Nose block of a small quadcopter; it joins the spine, two arms and a camera bracket, and stands on the floor. Datum: spine axis in the front face; x across, y aft, z up.

- Spine: 12 mm carbon tube from y = 0 aft, with vertical cross holes of 3.2 mm at y = 7 and 3.05 mm at y = 14.5. M3 x 20 cap screws enter from below, heads bearing at z = -10.5, into nuts inside the tube.
- Arms: two flat bars, 25 mm wide, end to end across the top; undersides at z = 16, centred on y = 12.5. Screws of 2.2 mm at x = ±7 and ±15.5, y = 5.5 and 19.5, reach 7 mm down.
- Camera bracket on the front face: 2 mm screws at x = ±12.25, z = 0, 7 mm deep.
- A sliding carriage stops against the back face at y = 25.
- Floor at z = -51.
- Loads: 17 N on one foot; 2.4 N m about the spine.
- Dry, 0 to 35 °C; 25 a year.

Twist on the spine and a landing on one foot set the shape. I print it in PLA on its front face. Block and legs both start there, so nothing needs support, the bore comes out round and the strands follow the legs.

- The block is 25 mm deep, like the arms, and 48 mm wide on top to seat them.
- The legs splay at 45 degrees to feet 72 mm apart overall. Each is 5 mm thick and 14 mm deep: 17 N × 28 mm / 57 mm³ = 8 MPa at the root.
- The bore is drilled to 12.1 mm. The cross holes match the tube's, so the 3.05 mm one takes the twist. They run out through the top, where a drill can reach them clear of the legs.
- Ways of 6 mm between the legs let the screw heads and key in.
- Pilots are 8 mm deep: 1.75 mm for the arms, 1.6 mm for the bracket.

The part in CadQuery (millimetres):

```python
"""Front mount. The origin is the spine's axis in the front face."""

from math import radians, tan
import cadquery as cq

TUBE_D = 12
BORE = TUBE_D + 0.1  # drilled; the lock screws take up the play
BORE_LEAD_IN = 0.5
HOLE_LEAD_IN = 0.3  # at the holes for screws
SCREW_ROWS = 14
FRONT_ARM_W = 25
FRONT_SCREWS = (7, 15.5)  # from the spine
BELLY = 12.5  # underside of the block
LEG_DEPTH = 14  # along the spine
LEG_ANGLE = 45
FOOT_W = 7
FOOT_H = 7.5
KNEE_R = 3
NECK_R = 4
NECK_TOP = 8  # inside the block
FRONT_HALF_W = 24
FRONT_TOP = 16
FRONT_FLANK = 9.5  # upright sides under the arms
FRONT_FLANK_R = 8
FRONT_NECK = 10  # half width
FRONT_CROTCH = 21
FRONT_STANCE = 36  # to the outside of a foot
FRONT_DROP = 51  # to the soles
V_ANGLE = 49  # the block's sloping sides, from level
CAMERA_SCREW_PITCH = 24.5  # level with the spine's axis
SERVO_PILOT = 1.75  # drilled
PAN_PILOT = 1.6
PILOT_DEPTH = 8  # for both kinds
HEAD_WAY = 6  # for the head and its key
CROSS_STATIONS = (7, 14.5)  # from the front face
CROSS_HOLES = (3.2, 3.05)
CROSS_SEAT = 10.5  # from the spine's axis to the heads
FRONT_DEPTH = FRONT_ARM_W


def hole_grid(stations, rows):
    """Two rows of holes along an arm."""
    return [(x, y) for x in stations for y in (-rows / 2, rows / 2)]


FRONT_PILOTS = hole_grid([side * x for side in (-1, 1) for x in FRONT_SCREWS], SCREW_ROWS)
CAMERA_PILOTS = [(side * CAMERA_SCREW_PITCH / 2, 0) for side in (-1, 1)]
CROSS_HEADS = [
    cq.Plane(origin=(0, y, -CROSS_SEAT), xDir=(1, 0, 0), normal=(0, 0, -1)) for y in CROSS_STATIONS
]  # where the lock screws' heads bear; z points down


def both_sides(right):
    """The corners of an outline that is symmetric about the spine, from those of its right half."""
    return [*right, *[(-x, z) for x, z in reversed(right)]]


def splayed_legs(stance, drop, crotch, neck):
    """Two splayed legs with upright feet, which meet in a neck under the spine."""
    slope = tan(radians(LEG_ANGLE))
    knee = FOOT_H - drop
    hip = knee + (stance - neck) * slope
    legs = (
        cq.Workplane("XZ")
        .polyline(both_sides([
            (stance - FOOT_W + (crotch + knee) / slope, -crotch),
            (stance - FOOT_W, knee),
            (stance - FOOT_W, -drop),
            (stance, -drop),
            (stance, knee),
            (neck, hip),
            (neck, -NECK_TOP),
        ]))
        .close()
        .extrude(-LEG_DEPTH)
    )
    for height, radius in ((knee, KNEE_R), (-crotch, KNEE_R), (hip, NECK_R)):
        legs = legs.edges("|Y").filter(lambda e: abs(e.Center().z - height) < 0.01).fillet(radius)
    return legs


flank = FRONT_TOP - FRONT_FLANK
belly_half = FRONT_HALF_W - (flank + BELLY) / tan(radians(V_ANGLE))
front = cq.Workplane("XZ")
mount = (
    front
    .polyline(both_sides([(belly_half, -BELLY), (FRONT_HALF_W, flank), (FRONT_HALF_W, FRONT_TOP)]))
    .close()
    .extrude(-FRONT_DEPTH)
    .edges("|Y")
    .filter(lambda e: abs(e.Center().z - flank) < 0.01)
    .fillet(FRONT_FLANK_R)
    .union(splayed_legs(FRONT_STANCE, FRONT_DROP, FRONT_CROTCH, FRONT_NECK))
)

# The bore runs through; the camera mount's flange lies across it and stops the spine
mount = (
    mount.copyWorkplane(front)
    .hole(BORE)
    .faces(">Y")
    .edges(cq.selectors.RadiusNthSelector(0))
    .chamfer(BORE_LEAD_IN)
)

# Pilot holes for the arms and the camera mount
mount = (
    mount.copyWorkplane(cq.Workplane("XY", origin=(0, FRONT_DEPTH / 2, FRONT_TOP)))
    .pushPoints(FRONT_PILOTS)
    .cskHole(SERVO_PILOT, SERVO_PILOT + 2 * HOLE_LEAD_IN, 90, PILOT_DEPTH)
    .copyWorkplane(front)
    .pushPoints(CAMERA_PILOTS)
    .cskHole(PAN_PILOT, PAN_PILOT + 2 * HOLE_LEAD_IN, 90, PILOT_DEPTH)
)

# Holes for the lock screws: the heads are sunk between the legs, and the arms cover the upper mouths
for head, d in zip(CROSS_HEADS, CROSS_HOLES):
    mount = (
        mount.cut(cq.Workplane(head).circle(HEAD_WAY / 2).extrude(FRONT_DROP - CROSS_SEAT))
        .copyWorkplane(cq.Workplane(head))
        .cskHole(d, d + 2 * HOLE_LEAD_IN, 90)
    )

result = mount
```
